This is the backbone of a robot head that lifts and turns a tool shaft; measure from the shaft's axis, with y to the rear and z = 0 at the seam of a cover above, 78 mm wide with a lobe out to x = 84 over the second motor. A reducer (54 pilot, M3 on a 64 circle) bears at z = −25, with an 18 mm air passage at y = 47; a lifting screw at y = 84 runs in two 708 bearings (8 × 22 × 7) standing on z = 4 under a retainer with M3 on a 30 circle, and its 20 mm coupling, clamped from −x, fills z = −35 to −9 above a motor plate at z = −38 (30 spigot, M4 on a 46 circle). A second motor's plate lies at z = 24, its axis 63.74 from the shaft at 32° to x; 5 mm leads with 12 mm plugs pass down at (−26, 75), and a plate at y = 114 carries everything. Thrust peaks at 255 N, torque at 18 N m; 200 a year.

Reducer, screw and both motors must keep their places relative to each other, so one piece holds them all. It is milled from a 6061-T6 block, with the seats of reducer and lower motor bored in one set-up, then painted.

- A 10 mm plate follows the cover's outline. Three lugs on it take the cover's screws.
- Below, a boss reaches z = −25 for the reducer and a block reaches −38 round the coupling. The coupling's 26 mm chamber leaves 3 mm all round.
- Above, the bearing boss ends at 17.3. Its 22 mm seat is 13.3 deep, so the 14 mm pair stands 0.7 proud and the retainer clamps the bearings, not the boss.
- A post to z = 24 carries the second motor's plate.
- A 22 × 14 slot lets a plug pass beside the other lead.
- Two threaded holes in the left wall reach the coupling's clamp screws and can be plugged.

CAD program (CadQuery, mm):

```python
"""Head frame."""

import math
import cadquery as cq

UP = (0, 0, 1)
DOWN = (0, 0, -1)
XN = (-1, 0, 0)
YP = (0, 1, 0)
PITCH = {3: 0.5, 4: 0.7, 5: 0.8, 6: 1.0}
LEAD_IN = 0.5
PIN_GRIP = 0.02
NIP = 0.7  # a pair of bearings stands this far out of its seat, so that the retainer clamps even the narrowest pair of ISO 492
MOTOR_60 = (40, 5, 90, 30, 2.5, 46, 8, 25)
NOSE_R = 39
COLUMN_L = 70.5
COVER_WALL = 2.5
LOBE_ANGLE = 32
LOBE_HALF = 26
LOBE_BACK = 76
LOBE_R = 15
LOBE_BLEND = 5
FRAME_T, BOSS_Z, FRAME_BACK, BLOCK_Z = 10, -25, 114, -38
Z_BLOCK = (-35, 27, 61)  # left, right and front of the block round the Z coupling
LUGS, LUG_L, LUG_T, LUG_H, LUG_SCREW_Z = ((-1, 10), (-1, 97), (1, 97)), 12, 8, 12, 6.5
Z_SCREW_Y = 84
Z_BEARING, Z_BOSS_TOP, Z_CHAMBER_D, Z_CHAMBER_TOP = (8, 22, 7), 18, 26, 0  # 708
Z_RETAINER_D = 38
Z_RETAINER_BORE = 18
Z_RETAINER_PCD = 30
Z_COUPLING_Z = -35
Z_COUPLING_D = 20
Z_COUPLING_L = 26
Z_KEY_THREAD, Z_KEY_DEEP = 6, 8  # two plugged holes in the left wall reach the coupling's screws
Z_LEADS = (-26, 75)
Z_LEAD_WAY = (22, 14)
Z_SPIGOT = 2
REDUCER_D = 54
REDUCER_PCD = 64
VENT_Y = 47
VENT_D = 18
VENT_WALL = 3.5
BELT_CENTRES = 63.74
POST_TOP = 24
POST_X = (-26, 2)
POST_Y = (24, 35)
POST_SCREWS = (-19, -5)
FRAME_SCREW_X = 21
FRAME_SCREW_Z = (-6, -20)
FRAME_DOWEL = (11.5, -4.5)


def polar(radius, angle, centre=(0, 0)):
    return centre[0] + radius * math.cos(math.radians(angle)), centre[1] + radius * math.sin(math.radians(angle))


def bolt_circle(diameter, angles=(45, 135, 225, 315), centre=(0, 0)):
    return [polar(diameter / 2, a, centre) for a in angles]


def on_z(z, points):
    return [(x, y, z) for x, y in points]


def on_x(x, points):
    return [(x, y, z) for y, z in points]


def on_y(y, points):
    return [(x, y, z) for x, z in points]


def span(size, middle=0):
    return middle - size / 2, middle + size / 2


def bore(body, way, points, d, depth, lead=0):
    """Holes into a face that looks along way, with a lead-in chamfer."""
    for p in points:
        body = body.cut(cq.Workplane(cq.Plane(origin=p, normal=way)).circle(d / 2).extrude(-depth))
        if lead:
            inward = cq.Vector(*way) * -1
            body = body.cut(cq.Workplane(obj=cq.Solid.makeCone(d / 2 + lead, d / 2, lead, cq.Vector(*p), inward)))
    return body


def tapped(body, way, points, d, depth):
    """Blind threads; the drill goes three pitches deeper."""
    body = bore(body, way, points, d - PITCH[d], depth + 3 * PITCH[d])
    return bore(body, way, points, d, depth)


def dowelled(body, way, points, d, depth):
    """Blind H7 holes; the drill goes a millimetre deeper than the reamer."""
    body = bore(body, way, points, round(d - 0.2, 1), depth + 1)
    return bore(body, way, points, d, depth, 0.3)


def tight(d):
    """The reamer for a hole into which a pin is pressed."""
    return round(d - PIN_GRIP, 2)


def level(z, centre=(0, 0)):
    return cq.Workplane("XY", origin=(*centre, z))


def rounded(x, y, radius, start, end):
    """A block with round upright corners, between two heights."""
    return (
        level(start, (sum(x) / 2, sum(y) / 2))
        .rect(x[1] - x[0], y[1] - y[0])
        .extrude(end - start)
        .edges("|Z")
        .fillet(radius)
    )


def outline(points, start, end):
    """A prism on a polygon of (x, y) and (x, y, corner radius), between two heights."""
    body = level(start).polyline([p[:2] for p in points]).close().extrude(end - start)
    for x, y, radius in (p for p in points if len(p) == 3):
        body = body.edges(cq.selectors.NearestToPointSelector((x, y, (start + end) / 2))).fillet(radius)
    return body


def mirrored(half):
    return [*half, *[(-p[0], *p[1:]) for p in half[::-1]]]


FRAME_SCREWS = [(side * FRAME_SCREW_X, z) for side in (-1, 1) for z in FRAME_SCREW_Z]
FRAME_DOWELS = [(side * FRAME_DOWEL[0], FRAME_DOWEL[1]) for side in (-1, 1)]
Z_AXIS = (0, Z_SCREW_Y)
RING_ANGLES = [a for a in range(0, 360, 45) if a != 90]  # of the flange's eight holes, the rear one stays empty: the air runs under it to its passage
Z_MOTOR_SCREWS = bolt_circle(MOTOR_60[5], (135, 315), Z_AXIS)
LUG_X = NOSE_R - COVER_WALL - 0.4


def in_lobe(along, across):
    """A point given from the second motor's axis, along and across the line from the shaft to it."""
    return polar(across, LOBE_ANGLE + 90, polar(BELT_CENTRES + along, LOBE_ANGLE))


def clamp_screws(d, length):
    """Under the heads of a coupling's two screws, in its own coordinates; its y looks to -x here."""
    return [(0.335 * d, 0.08 * d, z) for z in (0.2 * length, 0.8 * length)]


Z_KEYS = [(Z_SCREW_Y + x, Z_COUPLING_Z + z) for x, _, z in clamp_screws(Z_COUPLING_D, Z_COUPLING_L)]


def frame_plate():
    """Column, rear block and lobe of the head, with blends where the lobe leaves the column."""
    column = level(-FRAME_T, (0, COLUMN_L / 2)).slot2D(COLUMN_L + 2 * NOSE_R, 2 * NOSE_R, 90).extrude(FRAME_T)
    nose = in_lobe(LOBE_HALF, -LOBE_HALF)
    heel = (nose[0] - (LOBE_BACK - nose[1]) * math.tan(math.radians(LOBE_ANGLE)), LOBE_BACK)
    root = in_lobe(-BELT_CENTRES + 10, -LOBE_HALF)
    lobe = outline([root, (*nose, LOBE_R), (*heel, LOBE_R), (root[0], LOBE_BACK)], -FRAME_T, 0)
    rear = rounded(span(2 * NOSE_R), (COLUMN_L / 2, FRAME_BACK), 3, -FRAME_T, 0)
    creases = cq.selectors.BoxSelector((NOSE_R - 1.5, -12, -FRAME_T), (NOSE_R + 0.5, LOBE_BACK + 1, 0))
    return column.union(rear).union(lobe).edges("|Z").edges(creases).fillet(LOBE_BLEND)


def ring():
    """The reducer's boss, with the lug behind it that holds the air passage."""
    height = -FRAME_T - BOSS_Z
    width = VENT_D + 2 * VENT_WALL
    lug = level(BOSS_Z, (0, VENT_Y / 2)).slot2D(VENT_Y + width, width, 90).extrude(height)
    creases = cq.selectors.BoxSelector((-NOSE_R, NOSE_R - 5, BOSS_Z), (NOSE_R, NOSE_R, -FRAME_T))
    return level(BOSS_Z).circle(NOSE_R).extrude(height).union(lug).edges("|Z").edges(creases).fillet(10)


part = frame_plate().union(ring())
left, right, front = Z_BLOCK
rib = VENT_D / 2 + VENT_WALL
part = part.union(outline(mirrored([(rib, VENT_Y), (rib, front, 5), (rib + 8, front), (rib + 8, front + 4)]), BOSS_Z, -FRAME_T))
part = part.union(outline([(left, front, 4), (right, front, 4), (right, FRAME_BACK), (left, FRAME_BACK)], BLOCK_Z, -FRAME_T))
boss = Z_BOSS_TOP - NIP
part = part.union(level(0, Z_AXIS).circle(Z_RETAINER_D / 2).extrude(boss))
post = rounded(POST_X, POST_Y, 3, 0, POST_TOP).rotate((0, 0, 0), (0, 0, 1), LOBE_ANGLE).translate((*in_lobe(0, 0), 0))
part = part.union(post)
for side, y in LUGS:
    part = part.union(rounded(span(LUG_T, side * (LUG_X - LUG_T / 2)), span(LUG_L, y), 1.5, 0, LUG_H))
    part = bore(part, (side, 0, 0), [(side * LUG_X, y, LUG_SCREW_Z)], 3, LUG_T)
part = bore(part, DOWN, [(0, 0, BOSS_Z)], REDUCER_D, -BOSS_Z, LEAD_IN)  # reducer pilot, H7
part = tapped(part, DOWN, on_z(BOSS_Z, bolt_circle(REDUCER_PCD, RING_ANGLES)), 3, 8)
part = bore(part, DOWN, [(0, VENT_Y, BOSS_Z)], VENT_D, -BOSS_Z)
part = bore(part, DOWN, [(*Z_AXIS, BLOCK_Z)], Z_CHAMBER_D, Z_CHAMBER_TOP - BLOCK_Z)
part = bore(part, DOWN, [(*Z_AXIS, BLOCK_Z)], MOTOR_60[3], Z_SPIGOT + 1, LEAD_IN)  # the motor plate's spigot
part = bore(part, UP, [(*Z_AXIS, boss)], Z_RETAINER_BORE, boss - Z_CHAMBER_TOP)
part = bore(part, UP, [(*Z_AXIS, boss)], Z_BEARING[1], 2 * Z_BEARING[2] - NIP, LEAD_IN)  # 708 pair, H7
part = tapped(part, UP, on_z(boss, bolt_circle(Z_RETAINER_PCD, centre=Z_AXIS)), 3, 7.5)
part = tapped(part, UP, [(*in_lobe(x, sum(POST_Y) / 2), POST_TOP) for x in POST_SCREWS], 4, 10)
part = tapped(part, DOWN, on_z(BLOCK_Z, Z_MOTOR_SCREWS), 4, 8.5)
part = part.cut(level(BLOCK_Z, Z_LEADS).slot2D(*Z_LEAD_WAY, 90).extrude(-BLOCK_Z))
part = bore(part, XN, on_x(left, Z_KEYS), Z_KEY_THREAD - PITCH[Z_KEY_THREAD], -left)
part = bore(part, XN, on_x(left, Z_KEYS), Z_KEY_THREAD, Z_KEY_DEEP)
part = tapped(part, YP, on_y(FRAME_BACK, FRAME_SCREWS), 5, 9)
part = dowelled(part, YP, on_y(FRAME_BACK, FRAME_DOWELS), tight(4), 6)

result = part
```
